- Two alike are needed in each press unit, 600 a year. One lies before and one behind a pair of bearings on a ball screw, and they pass the clamping force to the inner rings.
- Screw: 12 mm journal. Its 16 mm shoulder, notched by the ball track, lies 6 mm ahead of the bearings.
- Bearings: inner rings 12 mm in bore and 20.2 mm across at their outer faces; the seals begin outside that.
- Ahead, the collar turns inside a fixed 20 mm bore.
- Behind, it turns inside a fixed 27 mm bore that ends 7.5 mm past the bearings. A lock nut 8 mm long follows, whose radial screws must be reached. A fixed part begins 15 mm past the bearings.
- A jam puts 5,280 N through the collar, at up to 547 rpm in normal running.

Both faces pass on the clamping force, so they must be parallel: the collar is turned from C45 bar, and the parted face is ground parallel to the first.

- **Length, 6 mm:** ahead, it fills the space between the screw's shoulder and the bearings. Behind, it lifts the lock nut out of the housing, with 6.5 of its 8 mm standing free for the spanner and the radial screws. The nut then ends 14 mm past the bearings, 1 mm short of the fixed part.
- **Outside, 18 mm:** it gives the inner ring a wider, unbroken seat than the notched 16 mm shoulder would. It stays 1.1 mm inside the ring's edge, so it can't touch the seal, and turns 1 mm clear in the 20 mm bore.
- **Bore, 12.02 mm:** it slides onto the journal without visible play.

One size serves both places, so the fitter can't mix them up.

The model, in build123d:

```python
"""Screw collar."""

from build123d import *

SLIP = 0.02
JOURNAL_D = 12
SCREW_COLLAR_D, SCREW_COLLAR_L = 18, 6


def section(outside, inside=(), start=0, edge=0.4, axis=Axis.Y):
    """Half section of a turned piece. Steps are (diameter, where it ends[, chamfer]); every outer corner is chamfered."""

    def run(steps):
        points, at = [], start
        for d, to, *chamfered in steps:
            points += [(d / 2, along, chamfered[0] if chamfered else edge) for along in (at, to)]
            at = to
        return points

    outline = run(outside) + run(inside or [(0, outside[-1][1])])[::-1]
    points = []
    for k, (r, along, size) in enumerate(outline):
        here = Vector(r, along)
        come, go = here - Vector(outline[k - 1][:2]), Vector(outline[(k + 1) % len(outline)][:2]) - here
        size = min(size, round(0.4 * min(come.length, go.length), 1))
        if r and size and come.cross(go).Z > 0:
            points += [here - come.normalized() * size, here + go.normalized() * size]
        else:
            points.append(here)
    with BuildSketch(Plane.XY if axis == Axis.Y else Plane.XZ) as half:
        Polygon(*[(p.X, p.Y) for p in points], align=None)
    return half.sketch


d = SCREW_COLLAR_D
bore = JOURNAL_D + SLIP
length = SCREW_COLLAR_L
edge = 0.3

with BuildPart() as ring:
    revolve(section([(d, length)], [(bore, length)], edge=edge), Axis.Y)

result = ring.part
```
